This front shell of a fibre-optic plug guides a ferrule into a port and carries the cord's pull. Millimetres; x runs back from its tip.
- Port: nose 9.54×4.94, top key 2.45 wide, 5.64 over both. Latch arms run in 2.9 high side grooves and hook behind 9.54 wide ridges at x 8, onto an 8.44 neck.
- Ferrule 6.4×2.5, collar 7×3 at x 5–7: centred at rest, floating 0.1 a side once pushed back, up to 1.3. A spacer behind it, 6.4×3 at x 7–13, moves with it.
- Rear body: plate 8.4×5.2 at x 23.3–24.8, its corners round on a 9.2 circle; arms from x 14.3, 7.3–7.5 across, 3.3 high; barbs 8.3 across hook at x 15.8, leaning 15°, with 60 N.
- Sleeve: x 7.2–19.7, slides back 2.7. Bore 10.45×5.9 at x 10.4, widening 0.5° a side toward both ends. Lugs at x 10.4–11 push its springs. Stop shoulders at x 10.4, behind notches 5 wide above, 2.9 below.
- Springs: ferrule's 4.4 diameter, x 11–23.3; sleeve's two 1.4, y ±4.9, x 11–19.7.
- 200,000 yearly; to 70 °C.

Thin walls under a steady load call for a stiff resin, so the shell is moulded in PBT-GF30. Two end cores meet at the throat and two side slides form the grooves, channels and windows.

The collar seats in a funnel that fits it at x 5 and opens to 0.12 a side just behind, so the ferrule starts centred and then floats. From there the room widens rearward by 0.5° a side, for the core. A 4.55 bore clears the ferrule's spring.

Outside, a 10.25×5.7 body leaves the sleeve 0.1 a side. Barbs 4.8 wide above and 2.7 below catch its shoulders by 0.25 and admit it one way up only. A flange at x 22.4 stops it after 2.7.

The windows' rear faces lean 15° like the barbs, so a pull draws these in. The spring channels, 1.55 wide, leave only 0.38 of wall to the room. That is the hardest place to fill.

CAD program (FreeCAD, mm):

```python
"""Housing."""

import FreeCAD as App
import Part
from FreeCAD import Vector
from math import radians, sqrt, tan

DRAFT = 0.5  # on cores
SNUG = 0.05
FERRULE_W, FERRULE_H, FERRULE_L, FACE_X = 6.4, 2.5, 8, -1
COLLAR_W, COLLAR_H, COLLAR_L = 7, 3, 2
FERRULE_TRAVEL = 1.3
FLOAT = 0.12  # a side, once its collar has lifted off the seat
FERRULE_END = FACE_X + FERRULE_L
SHOULDER_X = FERRULE_END - COLLAR_L
SPACER_END = 11
EAR_L = 2
NOSE_W, NOSE_H, NOSE_R, NOSE_L, NOSE_LEAD = 9.54, 4.94, 0.9, 10.4, 0.45
KEY_W, KEY_H, KEY_X = 2.45, 0.7, 0.9
GROOVE_H, NECK_W = 2.9, 8.44
RIDGE_L, CATCH_X = 0.7, 8  # under the sleeve
BODY_W, BODY_H = 10.25, 5.7  # at its front end
FLANGE_W, FLANGE_H, FLANGE_X, FLANGE_EDGE, HOUSING_L = 10.8, 7.3, 22.4, 0.3, 24.8
SPRING_BORE, SPRING_BORE_X = 4.55, 10.8
STOP_WS, STOP_H, STOP_RAMP, STOP_LAND = {1: 4.8, -1: 2.7}, 0.35, 2, 0.5  # barbs that keep the sleeve on, above and below
CHANNEL_H, CHANNEL_END = 1.55, 19.7
KEY_TOP, STOP_TOP = NOSE_H / 2 + KEY_H, BODY_H / 2 + STOP_H
SLEEVE_EDGE = 0.1
SLEEVE_SPRING_Y = 4.9
PLATE_D, PLATE_H, PLATE_L = 9.2, 5.2, 1.5
ARM_H = 3.3
BARB_Y = 4.15
BARB_L = 1.5
HOOK = 15
CLICK = 0.3  # how far it can be pushed past its place, for the barbs to spring out
ARM_X = SPACER_END + EAR_L + FERRULE_TRAVEL


def flare(length):
    """How much wider a drafted section gets over a length."""
    return 2 * length * tan(radians(DRAFT))


def rect(x, w, h):
    """A rectangular section at x."""
    y, z = w / 2, h / 2
    return Part.makePolygon([
        Vector(x, -y, -z), Vector(x, y, -z), Vector(x, y, z), Vector(x, -y, z), Vector(x, -y, -z),
    ])


def barrel(x, w, h):
    """Two round sides w apart, between two flats h apart."""
    y, z = sqrt(w**2 - h**2) / 2, h / 2
    a, b, c, d = Vector(x, -y, -z), Vector(x, y, -z), Vector(x, y, z), Vector(x, -y, z)
    return Part.Wire([
        Part.LineSegment(a, b).toShape(),
        Part.Arc(b, Vector(x, w / 2, 0), c).toShape(),
        Part.LineSegment(c, d).toShape(),
        Part.Arc(d, Vector(x, -w / 2, 0), a).toShape(),
    ])


def prism(points, v):
    """The outline through the points, extruded by half of v each way."""
    face = Part.Face(Part.makePolygon(points + points[:1]))
    return face.translated(v * -0.5).extrude(v)


def edges_at(shape, x):
    """The edges that lie in the section at x."""
    return [e for e in shape.Edges if all(abs(v.X - x) < 1e-5 for v in e.Vertexes)]


def mirrored(shape):
    """The same shape on the other side of the housing."""
    return shape.mirror(Vector(0, 0, 0), Vector(0, 1, 0))


def hook(y):
    """The point at y on the face where a barb of the rear body catches in the housing."""
    return Vector(ARM_X + BARB_L - (BARB_Y - y) * tan(radians(HOOK)), y, 0)


def housing_room():
    """The inside of the housing behind its throat. Its corners are square."""
    mouth_w, mouth_h = COLLAR_W + 2 * FLOAT, COLLAR_H + 2 * FLOAT
    room_l = HOUSING_L - SHOULDER_X - FLOAT
    room = Part.makeLoft([
        rect(SHOULDER_X - FLOAT, FERRULE_W + 2 * FLOAT, FERRULE_H + 2 * FLOAT),  # a funnel leads the ferrule in, and seats and centres its collar
        rect(SHOULDER_X, COLLAR_W, COLLAR_H),
        rect(SHOULDER_X + FLOAT, mouth_w, mouth_h),
        rect(HOUSING_L, mouth_w + flare(room_l), mouth_h + flare(room_l)),
    ], True, True)
    bore_l = HOUSING_L - SPRING_BORE_X
    bore = Part.makeCone(
        SPRING_BORE / 2, (SPRING_BORE + flare(bore_l)) / 2, bore_l, Vector(SPRING_BORE_X, 0, 0), Vector(1, 0, 0)
    ).rotated(Vector(0, 0, 0), Vector(1, 0, 0), 90)  # turns its seam to the side, where the room is wider
    plate_l = PLATE_L + CLICK
    plate = Part.Face(barrel(HOUSING_L - plate_l, PLATE_D + 2 * SNUG, PLATE_H + 2 * SNUG)).extrude(Vector(plate_l, 0, 0))
    return room.fuse([bore, plate])


neck, ridge, top = NECK_W / 2, NOSE_W / 2, NOSE_H / 2
flank = ridge - neck
crest = CATCH_X - flank / 2

nose = Part.makeBox(NOSE_L, NOSE_W, NOSE_H, Vector(0, -NOSE_W / 2, -NOSE_H / 2))
nose = nose.makeFillet(NOSE_R, [e for e in nose.Edges if e.BoundBox.XLength > NOSE_L / 2])
nose = nose.makeChamfer(NOSE_LEAD, edges_at(nose, 0))

body_l = FLANGE_X - NOSE_L
body = Part.makeLoft([
    barrel(NOSE_L, BODY_W, BODY_H),
    barrel(FLANGE_X, BODY_W + flare(body_l), BODY_H + flare(body_l)),
], True, True)  # it widens as the sleeve's bore does

flange = Part.Face(barrel(FLANGE_X, FLANGE_W, FLANGE_H)).extrude(Vector(HOUSING_L - FLANGE_X, 0, 0))
flange = flange.makeChamfer(FLANGE_EDGE, edges_at(flange, HOUSING_L))
flange = flange.makeChamfer(SLEEVE_EDGE, [e for e in edges_at(flange, FLANGE_X) if isinstance(e.Curve, Part.Line)])

key = prism([
    Vector(KEY_X, 0, top), Vector(NOSE_L, 0, top), Vector(NOSE_L, 0, KEY_TOP), Vector(KEY_X + KEY_H, 0, KEY_TOP),
], Vector(0, KEY_W, 0))

housing = nose.fuse(body).fuse(flange).fuse(key)

for up, width in STOP_WS.items():  # barbs for the sleeve
    stop = prism([
        Vector(NOSE_L - STOP_LAND - STOP_RAMP, 0, up * top),
        Vector(NOSE_L, 0, up * top),
        Vector(NOSE_L, 0, up * STOP_TOP),
        Vector(NOSE_L - STOP_LAND, 0, up * STOP_TOP),
    ], Vector(0, width, 0))
    housing = housing.fuse(stop)

# groove, catch ridge and recess for the port's latch arms
groove = prism([
    Vector(0, neck, 0), Vector(crest - RIDGE_L - 2 * flank, neck, 0), Vector(crest - RIDGE_L, ridge, 0),
    Vector(crest, ridge, 0), Vector(crest + flank, neck, 0), Vector(NOSE_L, neck, 0),
    Vector(NOSE_L, BODY_W, 0), Vector(0, BODY_W, 0),
], Vector(0, 0, GROOVE_H))
housing = housing.cut(groove).cut(mirrored(groove))

# channels for the sleeve's springs
channel_r = CHANNEL_H / 2
a, b = Vector(NOSE_L, BODY_W, -channel_r), Vector(NOSE_L, SLEEVE_SPRING_Y, -channel_r)
c, d = Vector(NOSE_L, SLEEVE_SPRING_Y, channel_r), Vector(NOSE_L, BODY_W, channel_r)
channel = Part.Face(Part.Wire([
    Part.LineSegment(a, b).toShape(),
    Part.Arc(b, Vector(NOSE_L, SLEEVE_SPRING_Y - channel_r, 0), c).toShape(),
    Part.LineSegment(c, d).toShape(),
    Part.LineSegment(d, a).toShape(),
])).extrude(Vector(CHANNEL_END - NOSE_L, 0, 0))
housing = housing.cut(channel).cut(mirrored(channel))

# windows for the rear body's barbs, behind the travel of the sleeve's lugs
window = prism([
    Vector(ARM_X - CLICK, COLLAR_W / 2, 0), hook(COLLAR_W / 2), hook(BODY_W / 2), Vector(ARM_X - CLICK, BODY_W / 2, 0),
], Vector(0, 0, ARM_H + 2 * SNUG))
housing = housing.cut(window).cut(mirrored(window))

throat_w, throat_h, throat_l = FERRULE_W + 2 * FLOAT, FERRULE_H + 2 * FLOAT, SHOULDER_X - FLOAT
throat = Part.makeLoft([
    rect(0, throat_w + flare(throat_l), throat_h + flare(throat_l)),
    rect(throat_l, throat_w, throat_h),
], True, True)
result = housing.cut(throat).cut(housing_room()).removeSplitter()
Part.show(result)
```
